A small outrunner motor needs a part that holds its magnets and closes their magnetic circuit. All heights count from the motor's foot.

Twelve arc magnets, 1.3 mm thick, sit inside it from 4.8 to 10.8 mm; their outer faces lie at a radius of 7.98 mm, with adhesive behind them. The rotor's aluminium top enters from above with a spigot 16.035 mm across, from 10 to 13 mm, with twelve notches up to 10.8 mm that take the magnets' upper ends, and has a rim 17.6 mm across at 13 mm. The connection must carry 18 mN m and stay true. Below, the fixed base has a disc 17 mm across whose top is at 3 mm; nothing may rub there.

It spins at up to 20,900 rpm in the open air, and often lands in grass. Plan for 12,000 a year.

The magnetic circuit calls for soft steel, and the press fit for a round, accurate bore. Turning and boring steel tube in one chucking gives both, and 11SMnPb30 cuts cleanly.

The bore is 16 mm, so the spigot goes in with 0.035 mm of interference, helped by retaining compound. A lead-in at the top, 0.3 mm long, starts it straight. The magnets use the same bore, with 0.02 mm behind them for adhesive.

Outside it measures 17.6 mm, flush with the rim above, which leaves a 0.8 mm wall. At full speed the ring's own weight stresses it by 7,850 x 18.4² = 2.7 MPa, so speed doesn't set the wall. The stress of the press fit, and whether the wall carries the flux without saturating, are to be tested.

It runs from 3.5 to 13 mm: past the magnets below, with 0.5 mm left over the fixed disc. The outside is painted against rust. That alone would leave the bore bare in strips 1.3 mm wide between and below the magnets, where wet grass would rust it and the rust could creep under the adhesive. So once the magnets are glued in, these strips and the lower face are sealed with a thin coat of lacquer, brushed on before the rotor is balanced. It stays behind the magnets' inner faces, and at no more than 0.05 mm thick it leaves 0.45 mm over the fixed disc.

CAD program (FreeCAD, mm):

```python
"""Flux ring."""

import FreeCAD as App
import Part
from FreeCAD import Vector

BELL_D, RING_BORE, RING_Z, RING_TOP = 17.6, 16, 3.5, 13


def turned(profile):
    """A solid of revolution about z, from corners (radius, z)."""
    points = [Vector(x, 0, z) for x, z in profile]
    face = Part.Face(Part.makePolygon(points + points[:1]))
    return face.revolve(Vector(0, 0, 0), Vector(0, 0, 1), 360)


LEAD_IN, EDGE_BREAK, BORE_LEAD = 0.3, 0.2, 0.15  # chamfers: a lead-in is 0.3 long, and in a thin wall half as deep

r, b = BELL_D / 2, RING_BORE / 2

# The steel alone: the outside is painted, and the lower face and the bore's bare strips are lacquered once the magnets are in

result = turned([(b, RING_Z), (r - EDGE_BREAK, RING_Z), (r, RING_Z + EDGE_BREAK), (r, RING_TOP), (b + BORE_LEAD, RING_TOP), (b, RING_TOP - LEAD_IN)])
Part.show(result)
```
